A technician renews the xenon lamp through an opening in the back of its house. That opening needs a removable closure that holds in the ultraviolet and lets the lamp run only when fitted.

Everything is measured from the opening's centre. It is upright, 172 x 68 mm, with fully rounded ends, in a flat 2 mm aluminium wall 86 mm wide that can carry threaded inserts. A magnetic switch sits on the wall below, its upper edge 95.5 mm down. Its magnet, 20 x 6 x 5 mm, rides on the closure's outer face, centred 90 mm down.

The technician works with hand tools through a hatch in the case, 196 mm high and 150 wide, whose sill is 81 mm below the centre. The closure must come out that way. The 150 W arc burns 60 mm behind it, and air in the house reaches an estimated 62 °C. It bears no load but its own weight and the magnet's. We need 300 a year.

Light-tightness here comes from overlap, so I use a flat plate, 188 x 84 mm, that laps the opening by 8 mm all round. It stays on the wall's flat part and ends 1.5 mm above the switch. At 188 mm high it also passes the 196 mm hatch.

Four M3 screws hold it, 68 x 144 mm apart. There they use the corners that the opening's round ends leave free. The lower pair is 72 mm below the centre, 9 mm above the hatch's sill, so a driver reaches them straight on. The holes are 3.6 mm, which gives some play to find the inserts.

It is laser cut from 2 mm 5052 sheet and needs no bend. Aluminium stands the heat and doesn't draw the magnet's field away from the switch. The magnet is glued near the bottom edge, so taking the door off takes it from the switch. Black anodising absorbs the arc's light.

The model, in FreeCAD:

```python
"""Lamp door."""

import FreeCAD as App
import Part
from FreeCAD import Vector

BOTH = (-1, 1)


def grid(dx, dy, z=0):
    return [Vector(i * dx / 2, j * dy / 2, z) for i in BOTH for j in BOTH]


SHEET = 2
DOOR_W = 84
DOOR_H = 188
DOOR_SCREWS = grid(68, 144, -0.5)

door = Part.makeBox(DOOR_W, DOOR_H, SHEET, Vector(-DOOR_W / 2, -DOOR_H / 2, 0))
corners = [e for e in door.Edges if abs(e.CenterOfMass.z - SHEET / 2) < 0.01]
door = door.makeFillet(4, corners)
door = door.cut([Part.makeCylinder(3.6 / 2, SHEET + 1, p) for p in DOOR_SCREWS])

result = door
Part.show(result)
```
